Users of a desktop CNC mill set its starting point by turning each axis's lead screw with their fingers, with the power off. One turn moves the axis 2 mm.

Needed: the hand control for the shaft's end, the same on all three axes.

- Shaft: 5 mm, 13 mm of it available, with two flats at right angles centred 10.5 mm from the control's inner face. The flats lie 2 mm from the axis.
- Turning takes about 85 N mm; the fingers should need no more than 10 N.
- On two axes its inner face also clamps a bearing through an 8 mm spacer, and must hold 100 N along the shaft.
- The inner face is 1.5 mm from a fixed plate or motor.
- The lowest shaft is 29 mm above the bench.
- It spins with the screw while the machine runs, so it must run true and catch nothing.
- 4,500 a year.

Finger force sets the diameter: 85 N mm at an 18 mm radius is 4.7 N, which leaves room for the motor's cogging. A 16 mm knob would need more than 10 N. At 36 mm it still clears the bench by 11 mm.

It is turned from 6061-T6 bar, 18 mm long, and anodised black. The outer 9 mm is knurled at 36 mm and stands proud of a plain 35 mm skirt, so the knurling tool runs out freely. Bore and rim are cut in one chucking so that the knob runs true.

The 5 mm reamed bore is blind and 14.5 mm deep, so the 13 mm shaft never bottoms and the inner face can close on the spacer.

Two M4 set screws at right angles bear on the flats. They also carry the 100 N along the shaft, by friction alone, which needs a pull test. Being 10 mm long, they end 6 mm below the rim, away from fingers.

CAD program (CadQuery, mm):

```python
"""Knob."""

import math
import cadquery as cq

M4 = 4
EDGE = 0.5  # chamfer on turned ends
KNOB_D = 36
KNOB_SKIRT = 35
KNOB_HEIGHT = 18
KNURL_WIDTH = 9
KNOB_EDGE = 1
KNOB_SCREW_Z = 10.5
KNOB_BORE_DEPTH = 14.5
JOURNAL = 5

knob = (
    cq.Workplane("XY")
    .circle(KNOB_SKIRT / 2)
    .extrude(KNOB_HEIGHT)
    .union(
        cq.Workplane("XY", origin=(0, 0, KNOB_HEIGHT - KNURL_WIDTH))
        .circle(KNOB_D / 2)
        .extrude(KNURL_WIDTH)  # diamond knurl
    )
    .faces(">Z").edges().fillet(KNOB_EDGE)
    .faces("<Z").edges().chamfer(EDGE)
)

# blind bore from below, ending in the drill's point
tip = KNOB_BORE_DEPTH + JOURNAL / 2 / math.tan(math.radians(59))
bore = (
    cq.Workplane("XZ")
    .polyline([(0, 0), (JOURNAL / 2, 0), (JOURNAL / 2, KNOB_BORE_DEPTH), (0, tip)])
    .close()
    .revolve(360, (0, 0, 0), (0, 1, 0))
)

# screw holes towards +x and +y
screw_x = cq.Workplane("YZ", origin=(0, 0, KNOB_SCREW_Z)).circle(M4 / 2).extrude(KNOB_D)
screw_y = cq.Workplane("XZ", origin=(0, 0, KNOB_SCREW_Z)).circle(M4 / 2).extrude(-KNOB_D)

result = knob.cut(bore).cut(screw_x).cut(screw_y)
```
